To charge, an indoor robot backs against a wall dock with up to 150 N, and its contacts must meet the dock upright although the rear panel leans. That panel, 1 mm steel, runs from 206 mm behind the tower's centre at its lower rim, 45 mm above the floor, to 252 mm behind at 228 mm. Needed is a housing, welded to it, that holds an insulating block of 116 x 53 mm upright, 242 mm behind the centre and centred 107 mm above the floor, on two M4 screws 94 mm apart, with a 64 x 44 mm opening for studs and leads; a floor sensor's holder fills a notch 57 mm wide and 31 mm high in the middle of its rim. Twelve are built a year.

An upright face on a leaning panel makes a wedge: it stands 36 mm out at the rim and about 13 mm at its top. I fold it from one blank of 1 mm DC01, like the panel it is welded to. The top and both sides bend back from the face by 48 to 49 degrees, and apart from the weld to the panel, only the two short corners between them need a seam.

The face widens from 126 mm at the top to 220 mm at the rim. The contact block fits inside even at its upper corners, and the wide foot spreads the docking push into the panel.

The block's screws go into clinch nuts, because 1 mm sheet can't hold a thread. The sensor notch ends 4.5 mm below the block, so the two don't meet. The rim is left open for the sensor and its lead.

CAD program (CadQuery, mm):

```python
"""Dock boss."""

import math
import cadquery as cq

RIM_Z, WAIST_Z = 45, 256
BACK_Y, HEEL_Y = -252, -206
BACK_Z = 228
DOCK_Y, DOCK_TOP_Z, DOCK_ROOT_Z = -242, 138, 147
DOCK_TOP_X, DOCK_FOOT_X, DOCK_ROOT_X = 63, 110, 146
SKIN, SEAM = 1, 0.2  # sheet thickness and root gap of the welded seams
DROP_NOTCH = (57, 31)
CONTACT_Z = 107
CONTACT_SCREW_X = 47
CONTACT_CUT = (64, 44)
CLINCH_HOLE = {3: 4.2, 4: 5.4, 5: 6.4}


def through(a, b, c):
    """The plane through three corners, as a point and a normal that faces away from the middle of the body."""
    a, b, c = cq.Vector(*a), cq.Vector(*b), cq.Vector(*c)
    normal = (b - a).cross(c - a).normalized()
    return a, normal * math.copysign(1, normal.dot(a - cq.Vector(0, 0, WAIST_Z)))


def crosswise(a, b):
    return through((0, *a), (0, *b), (1, *a))


def dock_side(side):
    return through((side * DOCK_TOP_X, DOCK_Y, DOCK_TOP_Z), (side * DOCK_FOOT_X, DOCK_Y, RIM_Z), (side * DOCK_ROOT_X, HEEL_Y, RIM_Z))


FACETS = {
    "rim": (cq.Vector(0, 0, RIM_Z), cq.Vector(0, 0, -1)),
    "lean": crosswise((BACK_Y, BACK_Z), (HEEL_Y, RIM_Z)),
    "dock": crosswise((DOCK_Y, DOCK_TOP_Z), (DOCK_Y, RIM_Z)),
    "dock_top": crosswise((DOCK_Y, DOCK_TOP_Z), (HEEL_Y + (BACK_Y - HEEL_Y) * (DOCK_ROOT_Z - RIM_Z) / (BACK_Z - RIM_Z), DOCK_ROOT_Z)),
    "dock_side": dock_side(1),
    "-dock_side": dock_side(-1),
}


def meet(*planes):
    """The point in which three planes meet."""
    a, b, c = [normal for _, normal in planes]
    p, q, r = [normal.dot(point) for point, normal in planes]
    return (b.cross(c) * p + c.cross(a) * q + a.cross(b) * r) * (1 / a.dot(b.cross(c)))


def facet(name, neighbours, folds):
    """The outer corners of a flat panel, bounded by its neighbours in turn. It stops where the bend begins at a fold; at a seam it stops where the inner edges meet."""
    plane, ring = FACETS[name], neighbours.split()
    normal = plane[1]
    sharp = [meet(plane, FACETS[ring[k - 1]], FACETS[ring[k]]) for k in range(len(ring))]
    sides = list(zip(sharp, sharp[1:] + sharp[:1]))
    sense = math.copysign(1, sum(a.cross(b).dot(normal) for a, b in sides))
    edges = []
    for (a, b), other in zip(sides, ring):
        inward, beside = normal.cross(b - a).normalized() * sense, FACETS[other][1]
        mitre = SKIN * math.tan(normal.getAngle(beside) / 2)
        if other == "rim":
            inset = 0
        elif other in folds.split():
            inset = 2 * mitre
        else:
            inset = SEAM / 2 + (mitre if inward.dot(beside) < 0 else 0)
        edges.append((a + inward * inset, inward))
    return [meet(plane, edges[k - 1], edges[k]) for k in range(len(ring))]


def sheet(corners, normal):
    """A flat panel, one skin thick behind its outer corners."""
    return cq.Solid.extrudeLinear(cq.Wire.makePolygon(corners, close=True), [], normal * -SKIN)


def bend(first, second, n, m):
    """The bend between two panel edges, at an inner radius of one skin."""
    along = n.cross(m).normalized()
    spans = [sorted(p.dot(along) for p in edge) for edge in (first, second)]
    lo, hi = max(s[0] for s in spans), min(s[1] for s in spans)
    a, b = (first[0] + along * (u - first[0].dot(along)) for u in (lo, hi))
    section = cq.Wire.makePolygon([a, b, b - n * SKIN, a - n * SKIN], close=True)
    centre = a - n * (2 * SKIN)
    return cq.Solid.revolve(section, [], math.degrees(n.getAngle(m)), centre, centre + along)


def pair(x, y=0):
    return [(x, y), (-x, y)]


# the front panel, then the three panels folded back from it
front = facet("dock", "dock_top dock_side rim -dock_side", "dock_top dock_side -dock_side")
front_normal = FACETS["dock"][1]
solids = [sheet(front, front_normal)]
for name, neighbours, k in (
    ("dock_top", "dock dock_side lean -dock_side", 0),
    ("dock_side", "dock dock_top lean rim", 1),
    ("-dock_side", "dock dock_top lean rim", 3),
):
    corners, normal = facet(name, neighbours, "dock"), FACETS[name][1]
    solids.append(sheet(corners, normal))
    solids.append(bend((front[k], front[(k + 1) % 4]), (corners[0], corners[1]), front_normal, normal))

boss = cq.Workplane(obj=solids[0].fuse(*solids[1:], tol=1e-4).clean())

# contact opening, its screw holes and the drop notch
contact = cq.Workplane("XZ", origin=(0, DOCK_Y, CONTACT_Z))
opening = contact.rect(*CONTACT_CUT).extrude(2 * SKIN, both=True).edges("|Y").fillet(3)
screws = contact.pushPoints(pair(CONTACT_SCREW_X)).circle(CLINCH_HOLE[4] / 2).extrude(2 * SKIN, both=True)
notch = (
    contact.moveTo(0, RIM_Z - CONTACT_Z)
    .rect(DROP_NOTCH[0], 2 * DROP_NOTCH[1])
    .extrude(2 * SKIN, both=True)
    .edges("|Y")
    .fillet(3)
)

result = boss.cut(opening).cut(screws).cut(notch)
```
